A pump's rubber diaphragm needs a rigid core that joins it to the connecting rod. Heights are from the shim on the rod's end.

The rod has an M5 thread, 9.5 mm deep, below a shim 0.1 to 1 mm thick and 10 mm across. The rubber hub is 26 mm across and is vulcanised to your part. The core's top must be flat at 7 mm, and the rubber also wraps under its edge, down to 3.5 mm. Changing the diaphragm means turning the core with a 10 mm spanner, which comes in sideways at the bottom of the stroke; the housing's deck is then at least 3.7 mm above the shim.

The pull is 92 N, 50 times a second. Keep the mass down. 3,000 a year.

I turn the core from 6061-T6 bar as one piece, so disc and stud can't work loose from each other. Aluminium keeps the moving mass low.

The top is a disc 24 mm across and 2 mm thick. It leaves 1 mm of rubber round its edge and lets the rubber wrap under it. Below it, a 12 mm collar covers the corners of a 10 mm hexagon, so the mould can shut on a round face. The hexagon is 3.5 mm high: it stays below the rubber and just emerges under the deck for the spanner.

The M5 stud is 8 mm long, 1.5 mm short of the tapped depth. Its weakest section is the 3.8 mm relief under the hexagon, 11.3 mm². Tightened to 1 Nm, it is preloaded to about 1,000 N, or 88 MPa. That is far above the 92 N pull, so the joint stays closed, and well below the alloy's yield of about 240 MPa.

CAD program (build123d, mm):

```python
"""Diaphragm insert. Tightened to 1 Nm with threadlocker, by a spanner through the crankcase's open end at the bottom of the stroke."""

from build123d import *

INSERT_D, INSERT_T, INSERT_NECK, COLLAR_D, INSERT_AF, INSERT_HEX = 24, 2, 5, 12, 10, 3.5
STUD_D = 5
STUD_L = 8
STUD_RELIEF = 1.5
STUD_RELIEF_D = 3.8
DOWN = (Align.CENTER, Align.CENTER, Align.MAX)


def turned(points):
    """A profile of (radius, z) points, revolved about z."""
    with BuildPart() as part:
        with BuildSketch(Plane.XZ):
            Polygon(*points, align=None)
        revolve(axis=Axis.Z)
    return part.part


def ring(d, bore, z0, z1):
    return turned([(bore / 2, z0), (d / 2, z0), (d / 2, z1), (bore / 2, z1)])


with BuildPart() as insert:
    add(ring(STUD_D, 0, -STUD_L, -STUD_RELIEF))  # M5
    chamfer(insert.edges().sort_by(Axis.Z)[0], 0.6)
    Cylinder(STUD_RELIEF_D / 2, STUD_RELIEF, align=DOWN)
    with BuildSketch():
        RegularPolygon(INSERT_AF / 2, 6, major_radius=False)
    extrude(amount=INSERT_HEX)
    add(ring(COLLAR_D, 0, INSERT_HEX, INSERT_NECK))
    add(ring(INSERT_D, 0, INSERT_NECK, INSERT_NECK + INSERT_T))

result = insert.part
```
